The main hand valve of a gas cabinet needs a handle, 200 a year. A gloved hand turns it one turn, with up to 3 N m, and it also has to protect the valve: once the valve is shut, more force must not reach the soft seat.

Heights are from the bonnet's top, with the valve open. The bonnet is 22 across there. Out of it comes a bronze stem with an M16 x 1 thread up to 12.25, then plain, 14.5 across, up to 24. One turn takes the stem down 1 mm to shut. Each valve seals at a slightly different point, so the handle is set on its stem on a leak tester and has to be locked there.

Nothing stands within 80 of the axis. Clean, dry air. Wipeable, without sharp edges.

The handle itself can be the stop. Its hub stands 1 mm above the open bonnet and lands on it after one turn, so extra torque goes into the bonnet and not into the seat.

It is turned from 6061 and the grip is milled. The grip is 78 mm across and 22 high: 3 N m then takes a pair of 38 N forces at the rim. Six scallops, 7 mm deep, give a glove hold; their edges are rounded by 6 mm, and the rim is chamfered by 1.5. That chamfer is turned and reaches in only to 37.5 mm from the axis; alone it would leave the scallops' edges on the grip's two faces square, down to 32 mm, just where the fingers lie. So each scallop has a chamfer of 1.5 on both faces too, milled about the scallop's own centre. It narrows over the rounded edges, and is still 0.6 deep where it meets the rim's; one of 0.5 would shrink to less than 0.1 there. The hub's outer edge is chamfered by 0.5, and the mouth of the screw's hole is countersunk by at least as much.

The hub is 28 mm across. Its M16 x 1 thread is 13 mm long, so the handle can be run down by up to 1 mm to suit each valve. An M6 set screw, 17 mm above the hub's face, then bites the plain stem, where it can't spoil the thread. Its hole enters at the bottom of a scallop, 32 mm from the axis and out of the palm's way.

CAD program (OpenSCAD, mm):

```openscad
// Main valve handle. Heights are from the valve's flow axis, 80 below the bonnet's top.

$fn = 192;

clear = 6.6;  // clearance hole for the set screw, ISO 273
stem = 16;  // the stem's thread
lead = 1;
turns = 1;  // from open to shut
set_screw = 6;  // the thread of the handle's set screw
bonnet = 80;
handle_d = 78;
height = 113;

handle_set = 1;
set_screw_l = 10;
handle_edge = 1.5;  // chamfer of the grip's rim and scallops
small_edge = 0.5;  // chamfer of the hub's outer edge and the screw hole's mouth
hub_wall = 3;

grip_height = 22;
lobes = 6;
scallop_r = 14;
scallop_depth = 7;
blend = 6;

eps = 0.01;

stroke = lead * turns;
barrel = stem + 6;
spigot = floor(0.75 * stem);

// The diameter of the plain stem above its thread.
relief = stem - 1.5 * lead;

// The set screw's outer end, when its cup bites the stem above the thread.
screw_x = relief / 2 + set_screw_l;
screw_z = height - stem / 2 - set_screw - 1;

// Radius and height of the countersink's cone, from the rim inward; it breaks the hole's mouth at the bottom of the scallop.
sink = clear / 2 + scallop_depth + small_edge;

// The handle's underside. It meets the bonnet as the valve shuts, so that more torque doesn't reach the seat.
low = bonnet + stroke;
thread_top = low + spigot + handle_set;

// The room that a drill leaves from z = 0 up, with its point.
module drilled(d, depth) {
    rotate_extrude()
        polygon([[0, -eps], [d / 2, -eps], [d / 2, depth], [0, depth + 0.3 * d]]);
}

// Round lobes between scallops, the first of which lies on x.
module grip_outline() {
    offset(r = blend) offset(delta = -blend)
        difference() {
            circle(d = handle_d);
            for (i = [0 : lobes - 1])
                rotate(i * 360 / lobes)
                    translate([handle_d / 2 + scallop_r - scallop_depth, 0])
                        circle(r = scallop_r);
        }
}

// Cones in the scallops' axes, which chamfer the scallops' edges on both faces of the grip.
module scallop_edges() {
    r = scallop_r + handle_edge + eps;
    for (i = [0 : lobes - 1])
        rotate(i * 360 / lobes)
            translate([handle_d / 2 + scallop_r - scallop_depth, 0, 0]) {
                translate([0, 0, height - grip_height - eps])
                    cylinder(r1 = r, r2 = 0, h = r);
                translate([0, 0, height + eps - r])
                    cylinder(r1 = 0, r2 = r, h = r);
            }
}

// Hub and grip; the rim's chamfers run on past the grip's outside, which the outline trims.
module turned() {
    hub_r = barrel / 2 + hub_wall;
    grip_z = height - grip_height;
    inner = handle_d / 2 - handle_edge;
    outer = handle_d / 2 + handle_edge;
    rotate_extrude()
        polygon([
            [0, low], [hub_r - small_edge, low],
            [hub_r, low + small_edge], [hub_r, grip_z],
            [inner, grip_z], [outer, grip_z + 2 * handle_edge],
            [outer, height - 2 * handle_edge], [inner, height],
            [0, height]
        ]);
}

module handle() {
    difference() {
        intersection() {
            turned();
            linear_extrude(height = height + 1) grip_outline();
        }
        scallop_edges();
        translate([0, 0, low]) {
            drilled(stem - lead, height - stem / 2 - low);
            translate([0, 0, -eps])
                cylinder(d = stem, h = thread_top - low + eps);
        }
        translate([handle_d / 2, 0, screw_z]) rotate([0, -90, 0]) {
            drilled(clear, handle_d / 2 - screw_x);
            cylinder(r1 = sink, r2 = 0, h = sink);
            cylinder(d = set_screw, h = handle_d / 2);
        }
    }
}

handle();
```
